We need the beam of an arm that swings down from the front of a robot and presses on a hinged bridge. One a year.

It turns about a hub 36 in outside diameter that passes right through it and is welded in. At 257 from the hub's axis, parallel to it, a steel axle 8.03 in diameter is pressed through and carries a wheel on each side. The wheels are 50.8 in diameter and their inner faces stand about 26 apart, so the beam has to fit between them. Its end should not reach past the wheels' rims.

Normal work is 40 N at the tip. If the arm jams, the motor can put 57 N m into the hub, which is 222 N at the tip, in the plane of swing. Keep it light, as the motor also lifts it.

A stock rectangular tube, 50.8 × 25.4 with 1.6 walls in 6063-T6, fits the gap between the wheels and stands deep in the plane of swing. It is sawn to 300, and needs only holes and a shaped tip.

The hub's 36.1 hole is milled through both broad walls and leaves 7.35 at each edge. At that weakest section the 57 N m of a jam gives about 22 MPa, which allows for metal softened by the weld. The tube runs on 26 behind the hub's axis, so 8 of wall closes the hole.

The tip-axle holes are reamed to 8 for the press fit. Beyond them the tube extends 17, and its corners are milled to 16 radius so that the end follows the wheels' rims. The flanks lie level with the rims too, so the tube can touch the bridge when the arm slopes upward.

The model, in FreeCAD:

```python
"""Arm tube."""

import FreeCAD as App
import Part
from FreeCAD import Vector

TUBE, TUBE_WALL = 25.4, 1.6  # the tube's width along the hub's axis, and its wall
ARM_DEPTH = 50.8
ARM_L = 257
ARM_TAIL = 26
ARM_HUB_D = 36
TIP_AXLE_D = 8


def through_tube(shape, diameter, places):
    """Holes through both walls of a tube."""
    holes = [Part.makeCylinder(diameter / 2, TUBE, Vector(x, 0, -TUBE / 2)) for x in places]
    return shape.cut(holes)


ARM_TIP, ARM_TIP_R = 17, 16  # beyond the tip axle

length = ARM_TAIL + ARM_L + ARM_TIP
arm = Part.makeBox(length, ARM_DEPTH, TUBE, Vector(-ARM_TAIL, -ARM_DEPTH / 2, -TUBE / 2))

# the two upright edges at the tip
tip_edges = [
    e for e in arm.Edges
    if abs(e.CenterOfMass.x - (ARM_L + ARM_TIP)) < 1e-6 and abs(e.CenterOfMass.z) < 1e-6
]
arm = arm.makeFillet(ARM_TIP_R, tip_edges)

bore_depth, bore_width = ARM_DEPTH - 2 * TUBE_WALL, TUBE - 2 * TUBE_WALL
bore = Part.makeBox(
    length + 2 * ARM_DEPTH, bore_depth, bore_width,
    Vector(-ARM_TAIL - ARM_DEPTH, -bore_depth / 2, -bore_width / 2),
)
arm = arm.cut(bore)

arm = through_tube(arm, ARM_HUB_D + 0.1, [0])
arm = through_tube(arm, TIP_AXLE_D, [ARM_L])

result = arm.removeSplitter()
Part.show(result)
```
